200,000 a year of this skin: the left flank of a pale toy sports car, fixed to the back of a red car's right one. It is either on show or hidden inside. X runs rearward from mid-wheelbase, Y up from the floor, depth from the joint face.

The red skin brings four pegs, 1.6 mm thick and 0.7 mm long, at (−27.4, 13.6), (−16, 8), (16.3, 8) and (30, 12.2). It also carries the hinge: knuckles of 1.9 mm radius about Y 16.5, from X −17.9 to 28.9.

When hidden, the skin has 2.2 mm of depth beside the deck. It must then latch into the chassis at X −1.5, under a stop at Y 6.25, between two springs 12.6 mm apart whose noses stand 11.4 mm apart at depth 1.2; the slot is 3.7 mm deep. The chassis ledge is at Y 5.85. Wheels, 10.5 mm across: X ±25, Y 5.25.

Depth is the tight dimension. With 2.2 mm available, the skin is at most 1.9 mm thick, swelling to that only round the wheel arches. The pegs therefore go into blind sockets 0.8 mm deep, placed where the skin is thickest, and the show face stays unbroken.

The red skin carries the hinge, so this one just keeps out of its way: the top edge is cut down to Y 14.4 from X −18.1 to 29.1, 0.2 mm clear of the knuckles all round.

Under the sill is a tab 12.2 mm long and 3.65 mm deep. Its ends are waisted by 0.5 mm for the latch springs, and on show it serves as the finger grip. The sill is bevelled on both sides of the tab, to ride up onto the ledge as the panel shuts.

ABS bonds to its partner with solvent. The shape draws straight off the joint face, so it is injection moulded in a two-part tool.

The part in build123d (millimetres):

```python
"""Right pale side."""

import math
from functools import cache
from build123d import *

WHEELBASE = 50
WHEEL_D = 10.5
AXLES, AXLE_Z = (-WHEELBASE / 2, WHEELBASE / 2), WHEEL_D / 2
DECK_Z = 16.5  # the deck's joint face, with four hinge axes in it
END_PLAY = 0.2
PEG_L = 1.2
SOCKET_D = 1.8
DRAFT = 2
EDGE_R, SEAM_W, SEAM_DEPTH = 0.3, 0.35, 0.2
TALL = 12  # blanks and cutters clear every skin
RECESS = 0.3
KNUCKLE_R = 1.9
FRONT_KNUCKLE, REAR_KNUCKLE = (-17.9, -6.7), (17.5, 28.9)
SIDE = (
    (-36.3, -32.6, -1.0, 3.5, 16.3, 0.6),
    (-35.4, -31.6, -1.0, 3.2, 16.8, 0.8),
    (-33, -30, -0.4, 3.2, 17.1, 0.92),
    (-30.5, -28.5, 0, 3.2, 17.2, 0.96),
    *((x, x, 0, 3.2, 17.2, 1) for x in (-26.5, -24, -21.5, -19, -16, -12)),
    *((x, x, 0, 3.3, 16.8, 1) for x in (-4, 4, 12, 16, 19, 22)),
    (25, 25, 0, 3.4, 16.0, 1),
    (28, 28, 0, 3.4, 15.7, 1),
    (31, 30.5, 0, 3.4, 15.7, 1),
    (34, 33, 0.3, 3.5, 15.7, 0.95),
    (37, 35.6, 1.0, 4.0, 15.7, 0.7),
    (38, 36.5, 1.2, 4.4, 15.4, 0.5),
)
PALE_LEVELS = ((0, 1.2), (0.06, 1.6), (0.24, 1.8), (0.36, 1.7), (0.5, 1.3), (0.65, 1.5), (0.78, 1.8), (0.86, 1.7), (0.95, 1.2), (1, 0.7))
ARCH_R, FLARE, FLARE_W, SILL = 6.2, 0.5, 2.2, 6.05
ARCH_FEET = ((-31.2, -17.2), (18.5, 33.3))  # where each arch's legs end, 3 above the floor
BELTLINE = DECK_Z - KNUCKLE_R - END_PLAY
SIDE_PEGS = ((-27.4, 13.6), (-16, 8), (16.3, 8), (30, 12.2))  # where the pale skin is thickest
SIDE_SOCKET = 0.8
PALE_DOOR_LINE = ((-13.4, 13.8), (-13.8, 10.5), (-12.6, 7.6))
SCOOP = ((4, 9.6), (10, 11.2), (12.4, 12.6), (12.2, 10), (11, 7.8), (8, 8.6))
TAB_X, TAB_L, TAB_OUT, TAB_T, TAB_R = -1.5, 12.2, 3.65, 1.35, 1.6
WAIST, WAIST_END = 0.5, 1.9
SILL_FLAT, SILL_SLOPE = 0.9, 0.4  # the sills are bevelled to ride up onto the ledges


def spline(poles):
    return Edge.make_bspline(poles, [0] * 3 + list(range(len(poles) - 2)) + [len(poles) - 3] * 3, 3)


def skirted(line, way):
    """A line of control points with both ends turned down through the joint face, with draft."""
    def turned_down(p, out):
        foot = Vector(p.X, p.Y, min(p.Z, 0))
        return [p - out * (max(p.Z, 0) * math.tan(math.radians(3))), foot - Vector(0, 0, 0.6), foot - Vector(0, 0, 2.6) + out * 0.2]
    return turned_down(line[0], -way)[::-1] + line[1:-1] + turned_down(line[-1], way)


def skin(net, wall=0, narrow=1):
    """A smooth loft over the joint face, steered by a net of points. With wall and narrow: the ceiling of the room inside it."""
    rows = [skirted([Vector(x, y * narrow, z - wall) for x, y, z in row], Vector(0, 1, 0)) for row in net]
    rails = [skirted(list(rail), Vector(1, 0, 0)) for rail in zip(*rows)]
    for _ in range(2):
        rails = [[r[0], *(p for a, b, c in zip(r, r[1:], r[2:]) for p in ((a + b) / 2, (a + b * 6 + c) / 8)), (r[-2] + r[-1]) / 2, r[-1]] for r in rails]
    return Shell.make_loft([Wire([spline(list(row))]) for row in zip(*rails)]).face()


def parted(blanks, surface, lift=0):
    """What of some tall blanks lies under a surface, and what lies over it."""
    parts = Compound(blanks).split(surface.moved(Location((0, 0, lift))), Keep.ALL).solids()
    tall = [max(v.Z for v in s.vertices()) > TALL - 0.1 for s in parts]
    return [s for s, t in zip(parts, tall) if not t], [s for s, t in zip(parts, tall) if t]


def rounded(solid, radius):
    """Rounds the edges where cuts break into the sculpted face."""
    face = solid.faces().filter_by(GeomType.BSPLINE).sort_by(SortBy.AREA)[-1]
    return solid.fillet(radius, face.edges().filter_by(lambda edge: (edge @ 0.5).Z > 0.01))


def sculpted(surface, cuts):
    """The body between the joint face and a surface, less its cut-outs."""
    blank = Solid.make_box(120, 80, TALL, Plane((-60, -40, 0))).cut(*cuts)
    return rounded(parted([blank], surface)[0][0], EDGE_R)


def side_net(levels):
    """The side's surface; it swells into a flare round each wheel arch."""
    def point(foot_x, top_x, bow, foot, top, share, t, thick):
        x, y = foot_x + (top_x - foot_x) * t + 4 * bow * t * (1 - t), foot + (top - foot) * t
        from_arch = math.hypot(abs(x) - WHEELBASE / 2, y - AXLE_Z) - ARCH_R
        return x, y, min(thick + FLARE * math.exp(-(from_arch / FLARE_W) ** 2), KNUCKLE_R) * share
    return [[point(*row, *level) for level in levels] for row in SIDE]


def facing_up(face):
    return face if face.normal_at().Z > 0 else -face


def polygon(points, radius=0):
    face = facing_up(Face(Wire.make_polygon(points)))
    return face.fillet_2d(radius, face.vertices()) if radius else face


def oblong(x0, x1, y0, y1):
    return polygon([(x0, y0), (x1, y0), (x1, y1), (x0, y1)])


def arcs(points, radius):
    """A closed outline of arcs: corner, point on the arc, corner, and so on."""
    ring = [*points, points[0]]
    face = facing_up(Face(Wire([Edge.make_three_point_arc(*ring[k:k + 3]) for k in range(0, len(points), 2)])))
    return face.fillet_2d(radius, face.vertices())


def seam(points):
    """A narrow strip with round ends along a curve through the points."""
    line, steps = Edge.make_spline(list(points)), 3 * len(points)
    left, right = ([line @ (k / steps) + (line % (k / steps)).cross(Vector(0, 0, way * SEAM_W / 2)) for k in range(steps + 1)] for way in (1, -1))
    ends = [Edge.make_three_point_arc(left[k], line @ t + (line % t) * (way * SEAM_W / 2), right[k]) for k, t, way in ((0, 0, -1), (-1, 1, 1))]
    return facing_up(Face(Wire([Edge.make_spline(left), Edge.make_spline(right), *ends])))


def prism(face, high=TALL, angle=0, low=-1):
    """An outline drawn out along Z; from the joint face up it narrows by the angle."""
    solid = Solid.extrude(face.moved(Location((0, 0, low))), (0, 0, high - low))
    return solid.draft([f for f in solid.faces() if abs(f.normal_at().Z) < 0.01], Plane.XY, angle) if angle else solid


def sunk(surface, faces, depth):
    """What recesses of even depth take from a sculpted body."""
    return parted([prism(face) for face in faces], surface, -depth)[1]


def sockets(places, depth=PEG_L + 0.2):
    return [Solid.make_cylinder(SOCKET_D / 2, depth, Plane((x, y, 0))) for x, y in places]


@cache
def tab():
    """A finger grip when it points out, a catch when it points in. It lies along X, under the sill."""
    half, foot = TAB_L / 2, SILL - TAB_T
    with BuildPart() as lug:
        with BuildSketch(Plane.XZ.offset(-SILL)) as plan:
            edge = [(half - WAIST, 0), (half - WAIST, WAIST_END - WAIST), (half, WAIST_END), (half, TAB_OUT)]
            add(polygon([*edge, *((-x, z) for x, z in reversed(edge))]))
            fillet(plan.vertices().group_by(Axis.Y)[-1], TAB_R)
        extrude(amount=TAB_T)
        with BuildSketch(Plane.YZ) as section:
            add(polygon([(foot, 0), (SILL, 0), (SILL, WAIST_END), (SILL - 0.1, TAB_OUT), (foot + 0.15, TAB_OUT)]))
            fillet(section.vertices().group_by(Axis.Y)[-1], 0.35)
        extrude(amount=TAB_L, both=True, mode=Mode.INTERSECT)
    return lug.part


def sill_bevels():
    """The lead-in along the sill, on both sides of the tab."""
    section = Plane.YZ.offset(TAB_L / 2 + 0.1) * polygon([(SILL - SILL_SLOPE, SILL_FLAT - 1), (SILL + 2 * SILL_SLOPE, SILL_FLAT + 2), (SILL - SILL_SLOPE, SILL_FLAT + 2)])
    bevel = Solid.extrude(section, (15, 0, 0))
    return [bevel, bevel.mirror(Plane.YZ)]


def arch(x, feet):
    """A wheel arch: round about the axle, with straight legs that run out to its feet."""
    centre, ends = Vector(x, AXLE_Z), [Vector(foot, 3) for foot in feet]
    front, rear = (centre + (end - centre).normalized().rotate(Axis.Z, way * math.degrees(math.acos(ARCH_R / (end - centre).length))) * ARCH_R
                   for end, way in zip(ends, (-1, 1)))
    return facing_up(Face(Wire([Edge.make_three_point_arc(rear, (x, AXLE_Z + ARCH_R), front), *Wire.make_polygon([front, *ends, rear], close=False).edges()])))


def side_blank(outside, notch):
    """A side skin with its wheel arches, sill, tab and the notch under the hinge."""
    with BuildPart() as side:
        add(sculpted(outside, [prism(arch(x, feet), TALL + 1, -DRAFT) for x, feet in zip(AXLES, ARCH_FEET)]))
        with BuildSketch():
            Rectangle(WHEELBASE, SILL, align=(Align.CENTER, Align.MIN))
        extrude(amount=3, mode=Mode.SUBTRACT)
        add(prism(oblong(*notch, BELTLINE, BELTLINE + 5), 3, -DRAFT), mode=Mode.SUBTRACT)
        with Locations((TAB_X, 0)):
            add(sill_bevels(), mode=Mode.SUBTRACT)
            add(tab())
    return side.part


@cache
def make_right_pale_side():
    outside = skin(side_net(PALE_LEVELS))
    with BuildPart() as side:
        add(side_blank(outside, (FRONT_KNUCKLE[0] - END_PLAY, REAR_KNUCKLE[1] + END_PLAY)))
        add(sunk(outside, [arcs(SCOOP, 0.2)], RECESS), mode=Mode.SUBTRACT)
        add(sunk(outside, [seam(PALE_DOOR_LINE)], SEAM_DEPTH), mode=Mode.SUBTRACT)
        add(sockets(SIDE_PEGS, SIDE_SOCKET), mode=Mode.SUBTRACT)
    return side.part


result = make_right_pale_side()
```
